A quadcopter's control radio has a flexible T-shaped antenna: two arms about 2 mm thick and a hub 11 mm wide. Design the piece that holds it straight across the tail, well behind the metal and the other electronics.

Datum is midway between the two tail columns, on top of the floor plate, y rearwards. The columns are 5.5 mm across at x = ±14.25. The plate ends at y = 4.5. A tray comes down over the same columns and leaves a space 2 mm high and 40 wide above the plate, from y = -21 rearwards; it will hold down whatever lies there. The tray's tail also has a pocket for a satellite receiver, which hangs over this piece: its underside slopes down rearwards, from 9.9 above the datum at y = 10.4 to 1.5 below it at y = 40.3. Behind the plate you may go down to the ground, 5.65 below the datum. The load is only propeller wash and the odd knock on landing. We need 400 a year.

Since the tray clamps from above, a flat tongue 2 mm thick with two 5.7 mm bores over the columns needs no screws. PA12 doesn't screen the radio and gives when knocked. I print it flat, so it bends along its layers.

Two legs run 21 mm forward of the columns under the tray, which keeps the overhanging end from tipping. Behind the plate the tongue widens to 40 mm and thickens downwards into a wedge, because 2 mm is too thin to enclose the antenna. The wedge ends 0.15 mm above the ground.

A slot 2.3 mm wide runs across the wedge, about 16 mm behind the plate's edge. A 12 mm notch in the middle takes the hub. From there each arm is threaded outwards through its half of the slot, which holds the two in line fore and aft. The slot is 4.8 mm high, so a 2 mm arm can still tilt up or down by up to 11° in the 14 mm of its half; that costs about 0.2 dB, which I accept.

The slot isn't well behind all the electronics, as the brief asks: it lies 9 mm below the satellite receiver, close enough for the radio to disturb it. The receiver must leave its pocket for a place well ahead of this antenna, with a clear view of the sky. Before the first flight, check that it keeps its fix there while the radio transmits.

The part in CadQuery (millimetres):

```python
"""Control antenna mount. A flat tongue on the two tail columns, under the tray, that ends in a slotted wedge for the radio's T dipole.

The brief's datum is the point (0, 122, 5.65) here."""

import cadquery as cq

BRACE_T = 4
COLUMN_D = 5.5
BUTTON_H = 1.65
DECK_Z = BUTTON_H + BRACE_T  # top of the floor plate, over the ground: the columns stand on it
PLAY = 0.2
EDGE_BREAK = 0.3
SLEEVE_BORE = COLUMN_D + PLAY  # a push fit
TAIL_COLUMN = (14.25, 122)
SLEEVE_D = 8
TONGUE_T, TONGUE_W = 2, 40
TONGUE_Y, TONGUE_KNEE_Y, WEDGE_Y, WEDGE_END_Y = 101, 127, 138.5, 147.5
WEDGE_DROP = 5.5
TONGUE_SIDE = [(TONGUE_Y, TONGUE_T, 0), (TONGUE_Y, 0, 0), (TONGUE_KNEE_Y, 0, 0), (WEDGE_Y, -2.4, 1), (WEDGE_Y, -WEDGE_DROP, 1.5),
               (WEDGE_END_Y, -WEDGE_DROP, 2.5), (144.5, 1.2, 0.5), (TONGUE_KNEE_Y, TONGUE_T, 0)]  # y, height over the deck
TONGUE_FORK = [(0, 130, 8), (10, 125, 2), (10, 118, 5), (14, TONGUE_Y, 0)]  # its inner edge
DIPOLE_AT, DIPOLE_SLOT, DIPOLE_SLOT_TILT = (142.6, DECK_Z - 2.1), (4.8, 2.3), 105
DIPOLE_NOTCH_W, DIPOLE_NOTCH_Y = 12, 137.5  # for the dipole's hub; its arms are threaded out from here


def rounded(corners):
    """The face inside a ring of corners (x, y, radius)."""
    points = [c[:2] for c in corners]
    sketch = cq.Sketch().polygon([*points, points[0]])
    for x, y, r in corners:
        if r:
            sketch.vertices(cq.selectors.NearestToPointSelector((x, y, 0))).fillet(r).reset()
    return sketch


def both_sides(half):
    return [*half, *[(-x, y, r) for x, y, r in reversed(half) if x]]


def sleeve_bore(height):
    """A bore that pushes over a column, with a lead-in at the lower end."""
    r = SLEEVE_BORE / 2
    return (
        cq.Workplane("XZ")
        .polyline([(0, 0), (r + EDGE_BREAK, 0), (r, EDGE_BREAK), (r, height), (0, height)])
        .close()
        .revolve(360, (0, 0), (0, 1))
    )


tail_x, tail_y = TAIL_COLUMN
outer = tail_x + SLEEVE_D / 2
edge = [(outer, TONGUE_Y, 0), (outer, tail_y, 10), (TONGUE_W / 2, WEDGE_Y, 0), (TONGUE_W / 2, WEDGE_END_Y, 0)]
notch = [(DIPOLE_NOTCH_W / 2, WEDGE_END_Y, 0), (DIPOLE_NOTCH_W / 2, DIPOLE_NOTCH_Y, 1)]

side = (
    cq.Workplane("YZ")
    .placeSketch(rounded([(y, DECK_Z + z, r) for y, z, r in TONGUE_SIDE]))
    .extrude(TONGUE_W / 2, both=True)
)
dipole_slot = (
    cq.Workplane("YZ")
    .center(*DIPOLE_AT)
    .slot2D(*DIPOLE_SLOT, DIPOLE_SLOT_TILT)
    .extrude(TONGUE_W / 2, both=True)
)
plan = (
    cq.Workplane("XY")
    .placeSketch(rounded(both_sides([*TONGUE_FORK, *edge, *notch])))
    .extrude(DECK_Z + TONGUE_T)
)

part = side.cut(dipole_slot).intersect(plan)
for x in (tail_x, -tail_x):
    part = part.cut(sleeve_bore(TONGUE_T).translate((x, tail_y, DECK_Z)))

result = part
```
